The matching network that feeds 600 W at 13.56 MHz to an etcher's wafer electrode needs a series inductor of 1.6 to 2.0 µH.

It joins two flat copper conductors, 1 mm thick, whose undersides lie in one plane. Each has a 4.2 mm hole. Take the first hole as origin: the second is 66.5 mm away along the box and 42 across it. Both joints are soldered.

The metal box's floor is 19 mm below that plane, its lid 109 above. That is with the box on its floor, as it is put together; in the machine it hangs lid down. Across the box, the cases of two capacitors begin 26 mm to one side of the origin and 58 to the other, the second hole's side. Nothing else is there to hold the inductor. The air is still and reaches perhaps 60 °C.

We build 20 machines a year, with one in each.

The holes shape the coil. Being 42 mm apart across the box, they suit a winding of 21 mm mean radius whose ends come off on opposite sides. That takes a whole number of turns and a half. The 66.5 mm between them is its length.

Wheeler's formula gives 21² x 9.5² / (25.4 x (9 x 21 + 10 x 66.5)) = 1.8 µH for 9.5 turns. With 8.5 it would be 1.5, with 10.5 2.2, so only 9.5 fits. The pitch is then 7 mm.

Solid 4 mm copper wire carries itself and leaves 3 mm of air between turns. At this frequency the current runs in the outer few hundredths of a millimetre, so the wire is silver plated.

Both legs run straight down and end 3 mm under the conductors, for solder. They hold the coil's axis 52 mm up, with 48 mm of air to the floor and 34 to the lid, as near metal would lower the inductance. In the machine the coil hangs by its legs: its 150 g load each joint, 4 mm round and 1 mm deep, with 0.06 MPa, which is little for solder.

CAD program (CadQuery, mm):

```python
"""Bias inductor.

The coil's axis is z, and y points from the conductors to the coil. On the conductors' undersides,
the first hole is at (21, -52, 0) and the second at (-21, -52, 66.5).
"""

import cadquery as cq

Y = cq.Vector(0, 1, 0)
INDUCTOR_WIRE, INDUCTOR_R, INDUCTOR_PITCH, INDUCTOR_TURNS, INDUCTOR_LEG = 4, 21, 7, 9.5, 52


def inductor_way():
    turns = cq.Wire.makeHelix(
        INDUCTOR_PITCH, INDUCTOR_TURNS * INDUCTOR_PITCH, INDUCTOR_R
    ).Edges()[0]
    first, last = turns.startPoint(), turns.endPoint()
    return cq.Wire.assembleEdges(
        [
            cq.Edge.makeLine(first - Y * (INDUCTOR_LEG + 3), first - Y * 6),
            cq.Edge.makeSpline([first - Y * 6, first], tangents=[Y, turns.tangentAt(0)]),
            turns,
            cq.Edge.makeSpline([last, last - Y * 6], tangents=[turns.tangentAt(1), Y * -1]),
            cq.Edge.makeLine(last - Y * 6, last - Y * (INDUCTOR_LEG + 3)),
        ]
    )


way = inductor_way()
inductor = (
    cq.Workplane("ZX", origin=(INDUCTOR_R, -(INDUCTOR_LEG + 3), 0))
    .circle(INDUCTOR_WIRE / 2)
    .sweep(way)
)

result = inductor
```
